- The on key in the middle of a toy robot's chest: a child's finger presses it, and it works a switch on the board behind.
- Datum: the flat floor of the chest's seat; heights outward.
- Switch: 3.5 mm plunger, top at −6.0 mm, stroke 0.25 mm, 1.6 N; its own dome returns it.
- Chest: 3.6 mm hole through the floor on the key's axis.
- Surrounding ring: cemented on the floor after the key is laid in. Opening 11.3 mm, mouth at 3.85 mm; behind it a flat lip reaches out to 14.8 mm across, its underside 2.05 mm above the floor. The ring's crest is at 5.2 mm.
- The key must be easy to find by touch, and must not fall out or jam.
- 200,000 a year.

The ring can trap the key, so no fastener is needed. A flange 13.6 mm across is wider than the 11.3 mm opening by 1.15 mm all round and can't come out.

The flange is 1.2 mm thick in a gap of 2.05 mm. That leaves 0.85 mm: the switch's 0.25 mm stroke and 0.3 mm spare at each end. The switch therefore closes before the flange meets the floor, even if the mouldings vary a little.

The button is 11 mm across, with 0.15 mm of clearance all round. Its domed top rests 1.35 mm above the ring's crest, where a finger finds it.

A stem, 2.8 mm at its tip, passes the chest's 3.6 mm hole and just meets the plunger. It is moulded in one with the button, in ABS. The button is hollow round the stem, which keeps its walls near 1.5 mm and limits the sink mark on top.

CAD program (OpenSCAD, mm):

```openscad
// Power key. z = 0 is the flange's underside, which at rest lies 0.55 above the floor of the chest's seat; z points outward.

$fn = 96;

BOARD_T = 1.2;
ORNAMENT_Y = -24.4;
KEY_D = 11;
KEY_TRAVEL = 0.25;  // the switch's stroke
KEY_SPARE = 0.3;    // the room that the key has beyond each end of the stroke
SENSOR_Y = -12.2;

KEY_Y = ORNAMENT_Y - KEY_TRAVEL - KEY_SPARE;
KEY_STEM = KEY_Y - (SENSOR_Y - BOARD_T - 5);

r = KEY_D / 2;

// Points of an arc that rounds the corner p between a and b, for a left turn.
function fillet(a, p, b, radius, steps = 16) =
    let (
        u = (p - a) / norm(p - a),
        v = (b - p) / norm(b - p),
        n = [-u.y, u.x],
        turn = acos(u * v),
        centre = p - u * radius * tan(turn / 2) + n * radius
    )
    [for (i = [0 : steps])
        let (t = turn * i / steps)
        centre + radius * (u * sin(t) - n * cos(t))];

module key() {
    side = [r, 1.2];
    shoulder = [r - 0.1, 4.4];
    crown = [2.6, 6];
    top = [0, 6];

    rotate_extrude()
        polygon(concat(
            [
                [0, KEY_STEM],
                [1.4, KEY_STEM],
                [1.55, 4.4],
                [r - 1.5, 3.6],
                [r - 1.3, 0],
                [r + 1.3, 0],
                [r + 1.3, 1.2],
                side
            ],
            fillet(side, shoulder, crown, 0.6),
            fillet(shoulder, crown, top, 7),
            [top]
        ));
}

key();
```
